This arm takes the push of two air cylinders up to a gripper jaw. Datum on the jaw block: x outward from its gripping face, z up from its lower edge, y outward from its side face. Seen from outside that side face, x runs to the right, so these axes are left-handed.

- Side face: M2 threads at x 3.1 and 15.8, z 2.5; free up to z 5.3. Blocks must meet before arms do.
- Piston rods at y -6.6, ending in M1.6 studs with locknuts. One pushes towards -x on a face at x -16.7, z -29.85; the other towards +x at x 7.1, z -20.35.
- Rope centre at y 1.745, z -10.8, 0.45 mm thick, lying on the arm. Two clamps hold its ends: M2 screws at x 2.8 and -3.6, z -12.1, dowels 6.3 mm below.
- Room: x -19.3 to 9.8 at the rods; x -1.5 to 6.5 between z -9.2 and -6; floor at z -35.

Each rod pushes 17.2 N in turn, for five million cycles. 500 a year.

Everything hangs on one flat side face, with both pushes 6.6 mm inside it. One sheet with two bent tabs does this without joints that could work loose. It is 1.52 mm stainless 304, which also puts the rope at its height. The holes are drilled after bending, so that the rods' threads lie true to the block's holes.

The 8 mm passage takes a 5 mm neck with at least 1 mm to spare at each end. The lower rod bends it with 17.2 x 26.9 / 6.3 = 73 MPa, and the sideways offset adds about 40 MPa of torsion, together about 100 MPa. The load reverses each cycle, so the neck's corner has a 2 mm radius and the opening tab's roots 0.8 mm.

Below the neck the web widens to 11.4 mm for the two clamps. The tabs are 4.8 mm wide, reach 2.3 mm past the rods and stay about 1.1 mm inside the room at both ends. Beside the block, the front edge stands 0.3 mm behind the gripping face.

The part in build123d (millimetres):

```python
"""Drive arm. One sheet from the drive block down to the cylinders; a tab is bent in front of each one's mouth.

Origin: the outer clamp screw, in the plane of the block's side face (x 2.8, y 0, z -12.1 from the brief's datum).
Here x points outward as in the brief, but y is up and z points away from the side face. Heights named _Z count from the gripper's underside.
"""

from build123d import *

M1_6 = 1.6
M2 = 2.0
M2_CLEAR = 2.4
M2_SINK = 4.4
EDGE = 0.2
PRESS = 0.02  # interference of pressed pieces
OPEN_GAP = 18.0
STROKE = OPEN_GAP / 2  # of each jaw
FACE_Z = 49.2
SIDE_HOLE_Z = FACE_Z - 36.5
CYLINDER_PITCH = 9.5
CLOSE_Z, OPEN_Z = SIDE_HOLE_Z - CYLINDER_PITCH / 2, SIDE_HOLE_Z + CYLINDER_PITCH / 2
PLATE_Z = 28.6
PLATE_T = 3.2
RAIL_Z = PLATE_Z + PLATE_T
GUIDE_H = 6.0
BLOCK_Z = RAIL_Z + GUIDE_H
REBATE_Y = 6.6
BRACKET_T, STRIP_W, BRACKET_L, BRACKET_R, CORNER_R = 1.52, 5.0, 18.5, 3.0, 0.5
BRACKET_INSET = 0.3  # the cut edge stands back from the gripping face, so that block closes on block
CLAMP_SCREW_X, CLAMP_SCREW_Z = BRACKET_INSET + STRIP_W / 2, 25.7
BRACKET_SCREW_X = (3.1, 15.8)
BRACKET_TOP = BLOCK_Z + STRIP_W - CLAMP_SCREW_Z
BRACKET_HOLES = [(x - CLAMP_SCREW_X, BRACKET_TOP - STRIP_W / 2) for x in BRACKET_SCREW_X]
DOWEL_D = 2.0
DOWEL_PITCH = 6.3
DOWEL_SEAT, DOWEL_MOUTH = DOWEL_D - PRESS, DOWEL_D + 2 * EDGE
CLAMP_PITCH = 6.4
ROPE_SCREWS = [(0, 0), (-CLAMP_PITCH, 0)]  # the drive arm has a clamp for each end of the rope
ARM_DOWELS = [(x, -DOWEL_PITCH) for x, _ in ROPE_SCREWS]
ARM_LEFT = -CLAMP_PITCH - STRIP_W / 2
ARM_T, ARM_HEEL_R, TAB_W, TAB_PAST = BRACKET_T, 7.0, 4.8, 2.3
ARM_BEND_R = ARM_T
ARM_NECK_R, TAB_ROOT_R = 2.0, 0.8  # the thrust reverses in the neck and at the opening tab's roots with every stroke
CLOSE_TAB_Y, OPEN_TAB_Y = CLOSE_Z - CLAMP_SCREW_Z, OPEN_Z - CLAMP_SCREW_Z
PISTON_X = -4.2  # the rod ends of both pistons, jaws open; from the gripper's middle, positive towards the other jaw
ROD_REACH = 11.9
TAB_MIDDLE = -PISTON_X - STROKE - CLAMP_SCREW_X
CLOSE_TAB_X, OPEN_TAB_X = TAB_MIDDLE - ROD_REACH, TAB_MIDDLE + ROD_REACH  # the tabs' inner faces


def bracket_outline(leg, *rounds):
    """The strip that lies in a block's rebate, on a leg with the given corners (from the left edge round to the right).

    rounds: (corner, radius) for the leg's corners that don't take CORNER_R.
    """
    left, right, under = -STRIP_W / 2, STRIP_W / 2, BRACKET_TOP - STRIP_W
    corners = [(right, under), (left + BRACKET_L, under), (left + BRACKET_L, BRACKET_TOP), (left, BRACKET_TOP), *leg]
    radii = {**dict.fromkeys(corners, CORNER_R), (right, under): BRACKET_R, **dict(rounds)}
    with BuildSketch(mode=Mode.PRIVATE) as outline:
        Polygon(*corners, align=None)
        for corner, radius in radii.items():
            if radius:
                fillet(outline.vertices().sort_by_distance(corner)[0], radius)
    return outline.sketch


def bracket(outline, screws, dowels):
    """A sheet of that outline, countersunk for its block, and tapped and reamed for its clamps."""
    with BuildPart(mode=Mode.PRIVATE) as plate:
        extrude(outline, amount=BRACKET_T, dir=(0, 0, 1))
        with Locations(*screws):
            Hole(M2 / 2)
        with Locations((0, 0, BRACKET_T)):
            with Locations(*BRACKET_HOLES):
                CounterSinkHole(M2_CLEAR / 2, M2_SINK / 2, BRACKET_T, 90)
            with Locations(*dowels):
                CounterSinkHole(DOWEL_SEAT / 2, DOWEL_MOUTH / 2, BRACKET_T, 90)
    return plate.part


def arm_outline(left, right, tip_r=0, root_r=0):
    """The drive arm in the flat, with its closing leg out to x = left and its opening leg out to x = right."""
    half, tab = STRIP_W / 2, TAB_W / 2
    closing = [(left, CLOSE_TAB_Y + tab), (left, CLOSE_TAB_Y - tab)]
    opening = [(right, OPEN_TAB_Y - tab), (right, OPEN_TAB_Y + tab)]
    neck, heel = (-half, half), (half, CLOSE_TAB_Y - tab)
    leg = [neck, (ARM_LEFT, half), (ARM_LEFT, CLOSE_TAB_Y + tab), *closing, heel,
           (half, OPEN_TAB_Y - tab), *opening, (half, OPEN_TAB_Y + tab)]
    roots = [(half, y) for _, y in opening]
    return bracket_outline(leg, (neck, ARM_NECK_R), (heel, ARM_HEEL_R), *[(tip, tip_r) for tip in closing + opening],
                           *[(root, root_r) for root in roots])


web = bracket(arm_outline(CLOSE_TAB_X + ARM_BEND_R, OPEN_TAB_X - ARM_BEND_R), ROPE_SCREWS, ARM_DOWELS)
plan = arm_outline(CLOSE_TAB_X - ARM_T, OPEN_TAB_X + ARM_T, root_r=TAB_ROOT_R)  # the opening tab's root radii run on into its bend
tip = -REBATE_Y - TAB_PAST
with BuildPart() as arm:
    add(web)
    for out, x, y in ((-1, CLOSE_TAB_X, CLOSE_TAB_Y), (1, OPEN_TAB_X, OPEN_TAB_Y)):
        root, back = x - out * ARM_BEND_R, x + out * ARM_T
        lap = root - out * TAB_ROOT_R
        with BuildSketch(Plane.XZ.offset(-y)):
            with BuildLine():
                outer = RadiusArc((root, ARM_T), (back, -ARM_BEND_R), out * (ARM_BEND_R + ARM_T))
                inner = RadiusArc((root, 0), (x, -ARM_BEND_R), out * ARM_BEND_R)
                Polyline(outer @ 1, (back, tip), (x, tip), inner @ 1)
                Polyline(inner @ 0, (lap, 0), (lap, ARM_T), outer @ 0)
            make_face()
        extrude(amount=TAB_W / 2 + TAB_ROOT_R, both=True)
        with Locations(Location((x, y, -REBATE_Y), (0, -out * 90, 0))):
            CounterSinkHole(M1_6 / 2, (M1_6 + EDGE) / 2, ARM_T, 90)
    extrude(plan, amount=-tip, both=True, mode=Mode.INTERSECT)
    fillet(arm.edges().filter_by(Axis.X).group_by(Axis.Z)[0], CORNER_R)

result = arm.part
```
